A servo tilts a drone's small camera through 90°, and this part takes the motion from its pinion into the camera head. The pinion has 28 teeth of module 0.5 and 20° pressure angle, 14.5 mm from the tilt axis, behind it and 7° above level. Measured outward from the yoke's side face, its teeth lie from 0.1 to 2.6 mm, and a housing closes the space at 3.6 mm. The yoke's plate is 1.3 mm thick at its 4.6 mm bore. Beyond it, from 1.7 to 3.9 mm inward, the two halves of the head close on a square socket of 2.94 mm. A torsion spring that takes up play sits round the axis, 5.9 mm across and 1.9 mm high. Its long leg rests on a 1.2 mm post of the yoke, 7.5 mm from the axis toward the pinion and 4.75 mm above that line; with the camera level, its short leg, 3.8 mm long and 2.8 mm off the axis, points the same way as the long one and pushes on this part. Up to 21 mN m passes through, unlubricated. Quantity: 50,000 a year.

The centre distance sets the teeth: 2 x 14.5 / 0.5 = 58 in all, less 28, leaves 30. I mould gear, journal and drive stub as one piece, so nothing can slip between them. Acetal runs dry and wears slowly.

At 21 mN m the teeth carry about 2.8 N, which over 2.5 mm of width is about 6 MPa at the root. The 4.5 mm journal runs in the yoke's bore with 0.1 mm of play. It continues outward as a hub that ends 0.1 mm before the housing. Inward, a 3 mm square stub is gripped by the 2.94 mm socket; the press of 0.06 mm removes play that would show in the picture.

The web is only 1.3 mm thick, which makes a ring-shaped room for the spring round the hub. A 1.6 mm peg at its rim takes the short leg. A 1.8 mm core hole keeps the hub's walls even.

The model, in build123d:

```python
"""Tilt gear. z runs outward along the tilt axis from the middle of the camera head; the yoke's side face lies at z = 13.2.
With the camera level, x points back and y up."""

import math
from build123d import *

SMALL_WALL = 1.2
LEAD_IN = 0.3
DRAFT = 0.7
BOSS_DRAFT = 1
HEAD_SIZE = (23, 17.4)
CHEEK_X = (11.8, 13.2, 18)
MODULE = 0.5
GEAR_TEETH = 30
BACKLASH = 0.08
GEAR_X = (13.3, 15.8)
GEAR_WEB = 1.3
GEAR_FLOAT = 0.1
MESH_RISE = 7
JOURNAL_D = 4.5
STUB = 3
BIAS_WIRE = 0.3
BIAS_R = 2.8
BIAS_LEGS = (3.8, 8.6)
BIAS_POST, BIAS_POST_D = (7.5, 4.75), 1.2  # the yoke's post for the spring's long leg: from the axis toward the pinion, and above that line


def taper(height, draft=DRAFT):
    return abs(height) * math.tan(math.radians(draft))


def box(x0, x1, y0, y1, z0, z1):
    return Solid.make_box(x1 - x0, y1 - y0, z1 - z0, Plane((x0, y0, z0)))


def post(x, y, z0, z1, d, draft=BOSS_DRAFT):
    """A round boss or core pin of diameter d at its tip z0, which thickens toward its root z1."""
    plane = Plane((x, y, z0), x_dir=(1, 0, 0), z_dir=(0, 0, math.copysign(1, z1 - z0)))
    return Solid.make_cone(d / 2, d / 2 + taper(z1 - z0, draft), abs(z1 - z0), plane) if draft else Solid.make_cylinder(d / 2, abs(z1 - z0), plane)


def bore(x, y, z0, z1, d):
    return post(x, y, z0, z1, d, 0)


def polar(centre, radius, angle):
    return centre[0] + radius * math.cos(math.radians(angle)), centre[1] + radius * math.sin(math.radians(angle))


def cut(*solids):
    add(list(solids), mode=Mode.SUBTRACT)


GEAR_END = CHEEK_X[2] - SMALL_WALL - GEAR_FLOAT
BIAS_REACH = BIAS_R + (BIAS_WIRE + BIAS_POST_D) / 2
BIAS_TURN = MESH_RISE + math.degrees(math.atan2(*BIAS_POST[::-1]) - math.acos(BIAS_REACH / math.hypot(*BIAS_POST))) + 180


def gear_outline(teeth, turn):
    """Involute teeth, 20 degree pressure angle; the first tooth points to the angle turn."""
    pitch = MODULE * teeth / 2
    base, tip, root = pitch * math.cos(math.radians(20)), pitch + MODULE, pitch - 1.25 * MODULE
    involute = lambda r: math.tan(a := math.acos(min(base / r, 1))) - a
    half = lambda r: math.degrees((math.pi * MODULE - BACKLASH) / 4 / pitch + involute(pitch) - involute(r))
    edges = []
    for k in range(teeth):
        at = lambda r, sign, step=0: polar((0, 0), r, turn + 360 * (k + step) / teeth + sign * half(r))
        edges += [Edge.make_line(at(root, -1), at(base, -1)), Edge.make_three_point_arc(at(base, -1), at(pitch, -1), at(tip, -1)), Edge.make_line(at(tip, -1), at(tip, 1)),
                  Edge.make_three_point_arc(at(tip, 1), at(pitch, 1), at(base, 1)), Edge.make_line(at(base, 1), at(root, 1)), Edge.make_line(at(root, 1), at(root, -1, 1))]
    return Face(Wire(edges))


web = GEAR_X[0] + GEAR_WEB
with BuildPart() as gear:
    extrude(Pos(0, 0, GEAR_X[0]) * gear_outline(GEAR_TEETH, MESH_RISE + 180 / GEAR_TEETH), GEAR_X[1] - GEAR_X[0], dir=(0, 0, 1))
    add([bore(0, 0, HEAD_SIZE[0] / 2 + 0.1, GEAR_END, JOURNAL_D), box(-STUB / 2, STUB / 2, -STUB / 2, STUB / 2, 9.2, 12)])
    chamfer(gear.edges().group_by(Axis.Z)[0], LEAD_IN)
    cut(post(0, 0, 12.5, 18, 1.8), bore(0, 0, web, 18, 10.6).cut(bore(0, 0, 0, 19, JOURNAL_D)))
    add(Rot(0, 0, BIAS_TURN) * bore(BIAS_R + BIAS_WIRE / 2 + 0.8, 0.6 - BIAS_LEGS[0], web, GEAR_X[1], 1.6))

result = gear.part
```
